A small camera has to look forward from beside the tilt joint of a robot's water cannon, so that the operator can aim. Design its housing, without the lid.

- Datum: the tilt axis, with heights measured along it from the joint's right face.
- The joint's housing is a cylinder of 116 mm diameter. On its front is a flat pad, 65 mm forward of the axis. It reaches from 4 mm above the axis to 34 below, and in height from 8 to 40 mm.
- The pad has one M6 thread, 12 mm deep, 15 mm below the axis at height 24.
- Camera: M16 × 1.5 thread, 10 mm long, with a front flange of 27 mm. It looks straight forward.
- A conduit gland, M16 × 1.5, 6 mm long, points down.
- A sheet lid closes the side toward the right face.
- Spray and shocks of 5 g. 100 a year.

There is one thread to hold it by, so the screw and the camera share an axis. The M6 screw goes in through the camera's empty 16 mm hole, crosses the pocket and clamps the rear wall to the pad. The camera then closes the hole. Screwed tight, it would stop with its picture at any angle. It is therefore turned back, by less than a turn, until the picture is upright, and thread sealant holds it there; its 10 mm thread still fills the 6 mm wall.

One screw doesn't stop a box from turning. Its rear corners therefore reach past the pad and follow the cylinder with a gap of 0.6 mm, so it can turn only slightly before a corner touches.

At 100 a year, a block of 6061 milled in two set-ups on a five-axis machine is simpler than a casting that would need the same machining. It is painted.

The walls round the pocket are 6 mm thick. That gives four turns of the M16 × 1.5 threads of camera and gland without lock nuts, which fingers could hardly reach. The pocket is 61 by 42 mm and 35 deep, with a 5 mm floor and corners of 8 mm radius for a stout cutter. The metal that is left in and behind these corners takes the lid's four M3 threads.

The part in build123d (millimetres):

```python
"""Sight box. Z runs along the tilt axis from the joint's right face; X points down and Y to the rear."""

from build123d import *

COARSE = {3: 0.5, 4: 0.7, 5: 0.8, 6: 1, 8: 1.25, 10: 1.5, 12: 1.75, 16: 2}  # thread pitches
CLEAR = {3: 3.4, 4: 4.5, 5: 5.5, 6: 6.6, 8: 9, 10: 11, 12: 13, 16: 18}  # clearance holes
HOUSING_D = 116
PAD_Y = -65
PAD_X = (-4, 34)
PAD_SCREW = (15, 24)
SIGHT_X, SIGHT_Y, SIGHT_Z, SIGHT_DEPTH, SIGHT_GLAND = (-16, 57), (-119, -40), (4, 44), 35, (-90, 22)  # the block's extents, the pocket's depth, and the gland's y and z
SIGHT_SCREWS = [(x, y) for x, rear in ((-11.5, -70), (52.5, -46)) for y in (-114.5, rear)]
DOWN = (Align.CENTER, Align.CENTER, Align.MAX)


def outline(points):
    """A polygon through (u, v), or (u, v, radius) where the corner is round."""
    with BuildSketch() as shape:
        Polygon(*[p[:2] for p in points], align=None)
        for p in points:
            if len(p) > 2 and p[2]:
                fillet(shape.vertices().sort_by_distance((*p[:2], 0))[0], p[2])
    return shape.sketch


def facing(at, way):
    """A place whose z points along way; its x points along Z, if way is square to Z."""
    return Plane(at, x_dir=(0, 0, 1) if abs(way[2]) < 1e-6 else (1, 0, 0), z_dir=way).location


def drill(places, d, depth):
    """Holes that go in against each place's z."""
    with Locations(*places):
        Cylinder(d / 2, depth, align=DOWN, mode=Mode.SUBTRACT)


def tap(places, d, depth):
    """Blind tapped holes, drilled three pitches deeper."""
    drill(places, d, depth)
    drill(places, round(d - COARSE[d] + 0.01, 1), depth + 3 * COARSE[d])


def level(points, z):
    return [Pos(*p, z) for p in points]


def sight_outline():
    with BuildSketch() as shape:
        add(outline([(SIGHT_X[0], SIGHT_Y[0], 2), (SIGHT_X[1], SIGHT_Y[0], 2), (SIGHT_X[1], SIGHT_Y[1], 2), (SIGHT_X[0], SIGHT_Y[1])]))
        Circle(HOUSING_D / 2 + 0.6, mode=Mode.SUBTRACT)
    return shape.sketch


def sight_pocket():
    return outline([(-10, -113, 8), (51, -113, 8), (51, -71, 8), (-10, -71, 8)])


low, high = SIGHT_Z
with BuildPart() as box:
    extrude(Plane.XY.offset(low) * sight_outline(), amount=high - low)
    saddle = outline([(PAD_X[0] - 6, PAD_Y, 5.5), (PAD_X[1] + 6, PAD_Y, 5.5), (PAD_X[1] + 6, 0), (PAD_X[0] - 6, 0)])
    extrude(Plane.XY.offset(low) * saddle, amount=high - low, mode=Mode.SUBTRACT)
    extrude(Plane.XY.offset(low) * sight_pocket(), amount=SIGHT_DEPTH, mode=Mode.SUBTRACT)
    eye = facing((PAD_SCREW[0], SIGHT_Y[0], PAD_SCREW[1]), (0, -1, 0))
    drill([eye, facing((SIGHT_X[1], *SIGHT_GLAND), (1, 0, 0))], 16, 8)
    drill([eye], CLEAR[6], PAD_Y - SIGHT_Y[0])
    tap([p * Rot(180, 0, 0) for p in level(SIGHT_SCREWS, low)], 3, 8)

result = box.part
```
